A tracked mower rolls on six wheels inside its rubber tracks; this is the middle one on each side.
- Axle centre 90 mm above the floor; the track's inner face, on which the wheel rolls, is at 25 mm.
- The track's guide lugs stand 22 mm high in two rows, 32 mm apart at the root, and the wheel runs between them.
- The fork's cheeks are 62 mm apart.
- Two 6204-2RS bearings (20 x 47 x 14) lie from -21.5 to -7.5 and from 4.5 to 18.5 mm, measured from the wheel's middle. A DIN 472 circlip for a 47 mm bore keeps them in.
- At worst the 186 kg machine stands on two wheels, 910 N on each.
- Mud, water and grit all year; 2,000 wheels a year.

The axle height and the track fix the radius: 90 − 25 = 65 mm. The rim is 30 mm wide, which leaves 1 mm to the lugs on each side at their roots.

A hub, a thin web and a rim suit a sand casting in iron. It needs no welding, and 2,000 a year pays for a pattern. The web is 8 mm thick with 4 mm fillets, and the hub and rim taper by about 3° so that the pattern draws.

The hub is 62 mm across at the web and 50 mm long. It passes 12 mm above the lug tips and leaves at least 6.5 mm of iron around the bearings. Both seats are bored from one side against a 3.5 mm lip with a 40 mm opening, and the circlip groove closes the other end. The outer rings turn under the load, so the seat is bored to 46.98 mm for a tight fit.

CAD program (build123d, mm):

```python
"""Middle wheel."""

from build123d import *

UP = (Align.CENTER, Align.CENTER, Align.MIN)
MIDDLE_R = 65
BEARING_OD = 47
BEARING_W = 14
BEARING_SEAT = BEARING_OD - 0.02  # N7, as the outer ring turns under the load
WHEEL_W, WHEEL_RIM, WHEEL_WEB, WHEEL_HUB_D, WHEEL_HUB_L = 30, 8, 8, 62, 50
SLEEVE_L = 12
WHEEL_LIP_D = 40
CIRCLIP_GROOVE = 49.5
CIRCLIP_SLOT = 1.85
CIRCLIP_PLAY = 0.3
WHEEL_SET_PLAY = 0.5
BEAM_GAP = 62


def corner_at(shape, point):
    return shape.vertices().sort_by_distance((*point, 0))[0]


def rounded_outline(corners):
    """A polygon; a corner given as (x, y, radius) is rounded."""
    with BuildSketch() as outline:
        Polygon(*[c[:2] for c in corners], align=None)
        for c in corners:
            if len(c) == 3:
                fillet(corner_at(outline, c[:2]), c[2])
    return outline.sketch


BEARING_ZS = [BEAM_GAP / 2 - WHEEL_SET_PLAY - k * (SLEEVE_L + BEARING_W) for k in (2, 1)]  # from the middle of the track, outward
CIRCLIP_Z = BEARING_ZS[1] + BEARING_W + CIRCLIP_PLAY


def wheel_blank(radius, stock=0):
    """The casting: hub, web and rim, with 3 degrees of draft."""
    hub, rim = WHEEL_HUB_D / 2, radius - WHEEL_RIM
    half = [(hub - 1, WHEEL_HUB_L / 2 + stock), (hub, WHEEL_WEB / 2, 4), (rim, WHEEL_WEB / 2, 4), (rim + 0.5, WHEEL_W / 2), (radius + stock, WHEEL_W / 2)]
    crown = [(radius + 1.25 * stock, 0)] if stock else []
    with BuildPart() as blank:
        revolve(Plane.XZ * rounded_outline([(0, half[0][1]), *half, *crown, *[(p[0], -p[1], *p[2:]) for p in half[::-1]], (0, -half[0][1])]), Axis.Z)
    return blank.part


radius = MIDDLE_R

with BuildPart() as disc:
    add(wheel_blank(radius))
    chamfer(disc.edges().filter_by(GeomType.CIRCLE).group_by(SortBy.RADIUS)[-1], 1)
    Hole(WHEEL_LIP_D / 2)
    with Locations((0, 0, BEARING_ZS[0])):
        Cylinder(BEARING_SEAT / 2, WHEEL_HUB_L, align=UP, mode=Mode.SUBTRACT)
    with Locations((0, 0, CIRCLIP_Z)):
        Cylinder(CIRCLIP_GROOVE / 2, CIRCLIP_SLOT, align=UP, mode=Mode.SUBTRACT)
    chamfer(disc.edges().group_by(Axis.Z)[-1].sort_by(SortBy.RADIUS)[0], 0.5)

result = disc.part
```
